A motor cup moves up and down through the floor of a sealed outdoor machine. This part closes the ring-shaped gap between them. Datum: the cup's lower edge at mid travel, z up.

- Cup: 65 mm across at z = 0, widening upward by 0.6° a side. A 3.6 mm tie will hold the part there.
- Well in the floor: 104 mm bore, 4 mm wall, rim at z = 61.
- A clamp ring leaves a gap of 2.0 mm against the bore, down to 4.5 mm below the rim, and 1.7 mm over the rim.
- Travel: 30 mm each way. The height is set several times a week, and from any setting the cup also rides up over bumps while the machine works, by up to 60 mm from the lowest.
- Resist with no more than 8 N at either end, since the cup sinks by weight alone.
- Water jets, clippings, frost and summer heat; 100,000 a year.

Between rim and cup the length changes from 31 to 91 mm. A plain sleeve would have to stretch by half, so I use a bellows with five folds. Its flanks add up to about 130 mm of wall, which means it unfolds rather than stretches. They are only 0.9 mm thick to keep the force low; I expect about 5 N at the ends, still to be tested. Bumps flex the folds far more often than a new setting does. At either end of the travel each of the eleven flanks is bent by 30 / 11 = 2.7 mm over some 8 mm of free length, which strains its skin by about 3 x 0.9 x 2.7 / 8² = 11%. EPDM bears that many times over, but how many bumps the folds last is still to be tested too.

EPDM stays supple in frost and stands up to weather and water. The part is pressed round a core and stripped off it, which soft rubber allows in spite of the folds.

The folds keep 1.8 mm clear of the well and more than 2 mm clear of the cup. The lower cuff is moulded 2.2% under size, so it grips before the tie goes on, and two beads keep the tie in place. Above, a 2.4 mm cuff and a 2 mm flange fill the clamp's gaps with 17% and 15% of squeeze.

The part in build123d (millimetres):

```python
"""Boot."""

import math
from build123d import *

TUB_WALL = 4
CUT_HEIGHT = 60
GUARD_Z = 16
CUP_Z = GUARD_Z + 3
CUP_D = 65
WELL_R, WELL_Z = 52, 140
BOOT_T, BOOT_FOLDS, BOOT_R, BOOT_GRIP = 1.2, 5, (37.5, 48.5), 0.978  # its lower cuff is moulded under size
CUFF = (2.4, 5)
BOOT_FLANGE = 2
TIE_W = 3.6


def profile(points):
    """A sketch in the plane XZ."""
    return Face(Wire.make_polygon([(x, 0, z) for x, z in points]))


def boot_lines():
    """Inside and outside of a boot at mid travel, from the cup's lower edge up. The tie lies between two beads on the lower cuff."""
    (cuff_t, cuff_l), (inner, outer), rim = CUFF, BOOT_R, WELL_Z - CUT_HEIGHT - CUP_Z
    low, high, top = 8, rim - cuff_l, rim + BOOT_FLANGE
    step = (high - low - 4) / (2 * BOOT_FOLDS + 1)
    folds = [((inner, outer)[k % 2], low + 2.5 + k * step + land) for k in range(1, 2 * BOOT_FOLDS + 1) for land in (-0.5, 0.5)]
    cup, lean = CUP_D / 2 + 0.05, BOOT_T * math.hypot(step - 1, outer - inner) / step
    inside = [(cup * BOOT_GRIP, 0), (cup * BOOT_GRIP, low), *((r - lean / 2, z) for r, z in folds), (WELL_R - cuff_t, high - 0.8), (WELL_R - cuff_t, top)]
    outside = [(cup + 3.4, 0), (cup + 3.4, 1.4), (cup + BOOT_T, 1.4), (cup + BOOT_T, TIE_W + 1.6), (cup + 3.4, TIE_W + 1.6), (cup + 3.4, low), *((r + lean / 2, z) for r, z in folds)]
    outside += [(WELL_R - 0.8, high - 1.6), (WELL_R, high), (WELL_R, rim), (WELL_R + TUB_WALL - 0.8, rim), (WELL_R + TUB_WALL - 0.8, top)]
    return inside, outside


inside, outside = boot_lines()
with BuildPart() as boot:
    revolve(profile(inside + outside[::-1]), Axis.Z)

result = boot.part
```
